Carries seal, latches and wafer cushion of a wafer box's door. Datum: centre of its outer face; mm.
- Outline 365 x 307, corner radius 21. The frame's stop touches it 23.5 behind the face, 8.7 to 10.7 inside the outline, right behind the gasket's root.
- Port pins: 9 across, 11 long, at (70, 105) and (-70, -105).
- Gasket root: 8.5 to 12.3 inside the outline, 18 to 21.5 behind the face, opening outward.
- Cushion: spine 16 wide, front 10 behind the face, sockets for 5 mm posts at (0, 0) and (0, ±70); a clip at each end. Its fingers, at ±48.5, need a stop 22 behind the face.
- Latches, round (±129, 0): cam on a 5 mm pivot; two arms 26 wide with 17 mm bolts leaving top and bottom, 6.5 to 15 behind the face; a cover hooked in the side rim and pressed on 5 mm posts, from the key axis at (±14.5, 0), (-50, -94), (-67, 0), (-61, 56), (-21, 98); a spring on posts at (-30.5, ±50). These places are the right-hand latch's; the left one is turned half round.
- Label: 70 x 126, 0.1 thick, centred at (0, -39), flush with the surface round it.
- Load: about 160 N outward, held by four bolts.
- See-through; washed at 70 °C; 100,000 a year.

The outward load falls in the middle while the bolts hold the edges, so stiffness decides the shape. A 3 mm floor lies 15 mm behind the face. Over the cushion it rises into a hollow vault, 100 x 276 mm, with eight cross ribs that also carry the cushion's spine. A skirt reaching 34 mm behind the face stiffens the rim. The vault is sunk 0.4 mm, since the middle bows out most.

Two round pads take the port pins. One has a 9.2 mm hole, the other a slot along the line between them, so a pitch error can't jam the door.

Beside the vault lie the latch compartments, with guides for the arms, and plain posts that need no undercuts. Two long ribs stop the cushion's fingers.

Clear polycarbonate is moulded with four slides, which form the gasket's groove, the bolt openings and the windows for hooks and clips.

The part in CadQuery (millimetres):

```python
"""Door body."""

import math
import cadquery as cq

DOOR_W, DOOR_H, DOOR_R = 365, 307, 21
KEY_X = 129
PIN_X, PIN_Y, PIN_HOLE, PIN_DEPTH = 70, 105, 9.2, 12
DRAFT, RIB_DRAFT = 1, 0.55
PLAY = 0.25
GRIP = 0.1
POST_D = 5
POST_L = 6
SHEET = 3  # the door's main wall
FINGER_X = 48.5
CUSHION_Z = -10
BACKSTOP_Z = -22
CLIP_Z = -27
CUSHION_POSTS = [(0, y) for y in (0, -70, 70)]
FLOOR = -15
SEAL_FACE = -18
GROOVE = -21.5
LIP = -23.5
RIM_OUT, RIM_IN, RIM_RIBS = -6, -9, (-77, -39, 39, 77)
RIM_SIDE_RIBS = (-90, 0, 90)
SKIRT_OUT, SKIRT_IN, SKIRT_Z = -14, -16.5, -34  # stiffens the rim and guards the cushion
GROOVE_OUT = -8.5
GROOVE_IN = -12.3
VAULT, PAD_D = (100, 276), 60
VAULT_Z, VAULT_RIBS, VAULT_RIB_PITCH = -0.4, 8, 35  # sunk, so that a full load bows it no further out than the pads
LABEL, LABEL_Y = (70, 126, 0.1), -39
DISC_Z = -11.2
KEY_POST_X, PIVOT_D, GUIDE_Y, GUIDE_L = 14.5, 5, 96, 84
ARM_W = 26
ARM_TOP = -6.5
BOLT_W = 17
EARS = [(-50, -94), (-67, 0), (-61, 56), (-21, 98)]
COVER_POSTS = [(KEY_POST_X, 0), (-KEY_POST_X, 0), *EARS]
HOOK_Y, HOOK_W, HOOK_Z = 68, 12, -10.3
LEAF_X = -30.5
LEAF_Y = 50
LEAF_Z = -8
LEAF_H = 4.7
LEAF_EYE = (9, 3)
LEAF_POSTS = [(LEAF_X, -LEAF_Y), (LEAF_X, LEAF_Y)]


def level(z):
    """A workplane at height z."""
    return cq.Workplane("XY", origin=(0, 0, z))


def rounded_rect(width, height, radius, z=0):
    """A rectangle with rounded corners at height z."""
    return level(z).rect(width - 2 * radius, height - 2 * radius).offset2D(radius)


def half_turn(part):
    """The part turned to the opposite side of the door."""
    return part.rotate((0, 0, 0), (0, 0, 1), 180)


def ring(section):
    """A section of (out, z) points, run round the door's outline."""
    path = rounded_rect(DOOR_W, DOOR_H, DOOR_R)
    return cq.Workplane("XZ").polyline([(DOOR_W / 2 + out, z) for out, z in section]).close().sweep(path)


def post():
    """A plain post with a lead-in, from z = 0 up."""
    r = POST_D / 2
    profile = [(0, 0), (r, 0), (r, POST_L - 0.8), (r - 0.4, POST_L), (0, POST_L)]
    return cq.Workplane("XZ").polyline(profile).close().revolve(360, (0, 0, 0), (0, 1, 0)).val()


def frame_ribs(out, heights, places):
    """Ribs across the channel of the door's rim. Places are (half size, side, all along)."""
    ribs = cq.Workplane("XY")
    for half, side, along in places:
        row = (
            cq.Workplane("YZ", origin=(half + out[0] - 1, 0, 0))
            .pushPoints([(a, sum(heights) / 2) for a in along])
            .rect(2.5, heights[1] - heights[0])
            .extrude(out[1] - out[0] + 1, taper=DRAFT)
        )
        ribs = ribs.union(row.rotate((0, 0, 0), (0, 0, 1), side))
    return ribs


def openings(plane, start, depth, places, size):
    """Drafted windows through two opposite walls."""
    cutters = (
        cq.Workplane(plane)
        .workplane(offset=start)
        .pushPoints(places)
        .rect(*size)
        .extrude(depth, taper=-RIB_DRAFT)
    )
    return cutters.union(half_turn(cutters))


def clip_windows():
    """Through the door's skirt, for the cushion's clips."""
    return openings("XZ", DOOR_H / 2 + SKIRT_IN - 1, 5, [(0, CLIP_Z + 1.5)], (HOOK_W + 1, 3))


def vault_and_pads(inset):
    """The vault and the round pads, with their faces set in."""
    vault = rounded_rect(VAULT[0] - 2 * inset, VAULT[1] - 2 * inset, 8 - inset, VAULT_Z - inset).extrude(
        FLOOR - VAULT_Z - 0.1, taper=-DRAFT
    )
    rounds = level(-inset).pushPoints(pads).circle(PAD_D / 2 - inset).extrude(FLOOR - 0.1, taper=-DRAFT)
    return vault.union(rounds)


rim = ring([(RIM_IN, 0), (0, 0), (0, 0.1 - SHEET), (RIM_OUT, -0.1 - SHEET), (RIM_OUT, FLOOR + 0.1), (0, FLOOR - 0.1), (0, FLOOR - 1.2), (-1.2, SEAL_FACE + 0.2),
            (GROOVE_IN, SEAL_FACE - 0.1), (GROOVE_IN, GROOVE + 0.05), (GROOVE_OUT, GROOVE - 0.05), (GROOVE_OUT, LIP),
            (SKIRT_OUT, LIP), (SKIRT_OUT - 0.15, SKIRT_Z), (SKIRT_IN + 0.25, SKIRT_Z), (SKIRT_IN, FLOOR), (RIM_IN - 0.3, FLOOR)])
webs = frame_ribs((RIM_OUT, -0.3), (FLOOR - 1, -2),
                  [(DOOR_H / 2, a, RIM_RIBS) for a in (90, 270)] + [(DOOR_W / 2, a, RIM_SIDE_RIBS) for a in (0, 180)])
pads = [(PIN_X, PIN_Y), (-PIN_X, -PIN_Y)]
pin_angle = math.degrees(math.atan2(PIN_Y, PIN_X))

door = rim.union(webs).union(rounded_rect(DOOR_W - 28, DOOR_H - 28, DOOR_R - 14, FLOOR).extrude(-SHEET))

# The vault over the cushion and the two round pads, hollow from inside
door = door.union(vault_and_pads(0)).cut(vault_and_pads(SHEET))
door = door.union(
    level(-SHEET)
    .moveTo(*pads[0])
    .circle(PIN_HOLE / 2 + 2.7)
    .moveTo(*pads[1])
    .slot2D(3 + PIN_HOLE + 5.4, PIN_HOLE + 5.4, pin_angle)
    .extrude(-PIN_DEPTH + 0.5, taper=DRAFT)
)
door = door.cut(  # FOUP door: a hole and a slot for the pins of 9
    level(-PIN_DEPTH)
    .moveTo(*pads[0])
    .circle(PIN_HOLE / 2)
    .moveTo(*pads[1])
    .slot2D(3 + PIN_HOLE, PIN_HOLE, pin_angle)
    .extrude(PIN_DEPTH)
)
door = door.cut(
    cq.Workplane("XY", origin=(0, LABEL_Y, VAULT_Z)).box(LABEL[0] + 1, LABEL[1] + 1, 2 * LABEL[2])
)

# Inside: cross ribs and posts that carry the cushion, and two long ribs that stop its fingers in a knock
door = door.union(
    level(CUSHION_Z)
    .rarray(1, VAULT_RIB_PITCH, 1, VAULT_RIBS)
    .rect(2 * FINGER_X, 1.7)
    .extrude(-CUSHION_Z - 2, taper=-RIB_DRAFT)
)
for length, top in ((VAULT[1], SEAL_FACE + 1), (VAULT[1] - 20, -2)):
    door = door.union(
        level(BACKSTOP_Z)
        .rarray(2 * FINGER_X, 1, 2, 1)
        .rect(2, length)
        .extrude(top - BACKSTOP_Z, taper=-RIB_DRAFT)
    )
door = door.union(
    level(CUSHION_Z + 2)
    .pushPoints(CUSHION_POSTS)
    .circle(POST_D / 2)
    .extrude(-CUSHION_Z - 2 - SHEET, taper=-DRAFT)
)
pin = post()
door = door.union(
    cq.Workplane(cq.Plane((0, 0, CUSHION_Z + 2), (1, 0, 0), (0, 0, -1)))
    .pushPoints(CUSHION_POSTS)
    .eachpoint(lambda at: pin.moved(at), True)
)
door = door.cut(clip_windows())

# Latch compartments: guides, pivot, posts and bolt openings
latch_floor = cq.Plane((KEY_X, 0, FLOOR))
latch = (
    cq.Workplane(latch_floor)
    .rarray(ARM_W + 2 * PLAY + 2, 2 * GUIDE_Y, 2, 2)
    .rect(2, GUIDE_L)
    .extrude(4, taper=DRAFT)
)
latch = latch.union(cq.Workplane(latch_floor).circle(PIVOT_D / 2).extrude(DISC_Z - FLOOR - PLAY))
latch = latch.union(
    cq.Workplane(latch_floor).pushPoints(COVER_POSTS).eachpoint(lambda at: pin.moved(at), True)
)
for more, height, draft in ((1, LEAF_Z - FLOOR, RIB_DRAFT), (GRIP, LEAF_Z + LEAF_H - FLOOR, 0)):
    latch = latch.union(
        cq.Workplane(latch_floor)
        .pushPoints(LEAF_POSTS)
        .slot2D(LEAF_EYE[0] + more, LEAF_EYE[1] + more, 90)
        .extrude(height, taper=draft)
    )
door = door.union(latch).union(half_turn(latch))

bolts = [(x, (ARM_TOP + FLOOR + PLAY) / 2 + 0.05) for x in (-KEY_X, KEY_X)]
hooks, through = [(y, HOOK_Z - 1.9) for y in (-HOOK_Y, HOOK_Y)], RIM_OUT - RIM_IN + 1.1
door = door.cut(openings("XZ", DOOR_H / 2 + RIM_IN - 1, through, bolts, (BOLT_W + 2 * PLAY, ARM_TOP - FLOOR + PLAY - 0.1)))
door = door.cut(openings("YZ", DOOR_W / 2 + RIM_IN - 1, through, hooks, (HOOK_W + 1, 4)))

result = door
```
